A warning beacon has to stand beside a control cabinet on a driverless truck, level with its roof, so that it is seen from the front and from that side. Its axis is 51 mm outboard of the cabinet's side wall. The beacon weighs 0.14 kg, has a 78 mm base with three M4 screws on a 64 mm circle, one of them pointing straight outboard, and a 4 mm cable that leaves through the middle of its base.

What can you fix it to? The cabinet's roof, which is 2 mm sheet. Keep within 101 mm of the side wall, the truck's full width there, and within 65 mm behind the beacon's axis, where a post stands. Expect someone to lean on it with 200 N. Indoors, 200 a year.

A flat tongue that lies on the roof and sticks out sideways needs no bends. It is 92 wide and 132 long: 35 mm laps the roof for welding, and the outer end stops 97 from the side wall, inside the truck's width. Behind the axis it reaches 46, well short of the post.

Thickness comes from the screws. At 4 mm the plate gives M4 a full diameter of thread, so the beacon is fitted from above with no loose nuts. The same plate takes a lean easily: 200 N × 51 mm / (92 × 4² / 6) = 42 MPa at the cabinet's edge. S235 is enough, laser cut. The roof is the weaker section: at the inner end of the lap it takes nearly the same moment in 2 mm, and over the tongue's width alone that is 200 N × 51 mm / (92 × 2² / 6) = 166 MPa. Soft DC01 sheet may yield from 140 MPa, so the roof must be S235 too, with its 235. The cable drops through a 14 mm hole on the beacon's axis, outside the cabinet wall, and the corners are rounded at 5.

The model, in OpenSCAD:

```openscad
// Beacon plate.

$fn = 96;
eps = 1;

function polar(r, degrees) = [r * cos(degrees), r * sin(degrees)];

function ring_of(pcd, count, start = 0) =
    [for (k = [0 : count - 1]) polar(pcd / 2, start + 360 * k / count)];

TAPPED_T = 4;
BEACON_SCREWS = ring_of(64, 3, 90);

module rect(u0, u1, v0, v1, r = 0) {
    offset(r = r)
        offset(delta = -r)
            translate([u0, v0])
                square([u1 - u0, v1 - v0]);
}

module holes(points, d, start, end) {
    for (p = points)
        translate([p[0], p[1], start])
            cylinder(d = d, h = end - start);
}

difference() {
    linear_extrude(TAPPED_T)
        rect(-46, 46, -86, 46, 5);
    holes(BEACON_SCREWS, 4, -eps, TAPPED_T + eps);
    holes([[0, 0]], 14, -eps, TAPPED_T + eps);
}
```
